Two ultrasonic sensors look out from the rounded front corners of a robot's tower. Each needs a seat that gives it a flat base on the curved skin and looks like part of the shell. 600 a year, left and right together.

The skin there has a radius of about 223 mm in plan and leans back 4°. The sensor's face is 48 × 26 mm with round ends and 3 mm thick. Behind it are two cans, 20 mm in diameter and 24 mm apart, which go through holes in the skin. It must look square out from the skin, and nothing may stand in front of its face. It is bedded in silicone so that it can be cut out and replaced.

The shell under it is painted, and both get wiped with detergent.

Across the sensor's 48 mm the skin falls away by 24² / (2 × 223) = 1.3 mm, so a flat sensor needs a boss under it. This one stands 5 mm above the skin's crown, and its underside is cut to the skin's own curve with 0.1 mm for glue.

A pocket 2 mm deep, with 0.2 mm of room all round, places the sensor. Its 3 mm face then stands about 1 mm proud, so the rim cannot shade it. Some 3 mm of material remain under the pocket at the crown, with two 21 mm holes for the cans.

The sides flare outward from 51 × 29 mm at the top, so the boss runs into the shell without a step.

The curved underside and a run of 600 a year suit sintered PA12, which needs no mould. It is painted like the shell. The piece is symmetrical, so one shape serves both corners.

CAD program (CadQuery, mm):

```python
"""Corner bezel."""

import math
import cadquery as cq

BOND = 0.1


def sin(degrees):
    return math.sin(math.radians(degrees))


def cos(degrees):
    return math.cos(math.radians(degrees))


def tan(degrees):
    return math.tan(math.radians(degrees))


CORNER_R = 270  # the plan is a rounded square of arcs
LEAN = 4
FOOT_INSET = 6.5
FOOT_Z = 263


def tower_inset(z):
    return FOOT_INSET + (z - FOOT_Z) * tan(LEAN)


SONAR_Z = 846
SONAR_FACE = (48, 26)
SONAR_PITCH = 24
SONAR_CAN = 20
BEZEL_RISE = 5


def tower_corner(depth=0.0, reach=60):
    """The cone of the tower's corner, so deep under its skin, seen from the sonar: z points out of the skin and y up it."""
    skin_r = CORNER_R - tower_inset(SONAR_Z)
    radius = skin_r - depth / cos(LEAN)
    up = cq.Vector(0, cos(LEAN), sin(LEAN))
    axis_point = cq.Vector(0, skin_r * sin(LEAN), -skin_r * cos(LEAN))
    return cq.Solid.makeCone(
        radius + reach * tan(LEAN),
        radius - reach * tan(LEAN),
        2 * reach,
        pnt=axis_point - up * reach,
        dir=up,
    )


width, height = SONAR_FACE
foot_z, foot_grow, top_grow = -3, 7.5, 1.6

boss = (
    cq.Workplane("XY", origin=(0, 0, foot_z))
    .slot2D(width + 2 * foot_grow, height + 2 * foot_grow)
    .workplane(offset=BEZEL_RISE - foot_z)
    .slot2D(width + 2 * top_grow, height + 2 * top_grow)
    .loft(ruled=True)
    .cut(tower_corner(-BOND))
)

pocket = (
    cq.Workplane("XY", origin=(0, 0, BEZEL_RISE - 2))
    .slot2D(width + 0.4, height + 0.4)
    .extrude(3)
)

sonar_cans = (
    cq.Workplane("XY", origin=(0, 0, -5))
    .pushPoints([(-SONAR_PITCH / 2, 0), (SONAR_PITCH / 2, 0)])
    .circle((SONAR_CAN + 1) / 2)
    .extrude(5 + BEZEL_RISE)
)

result = boss.cut(pocket).cut(sonar_cans)
```
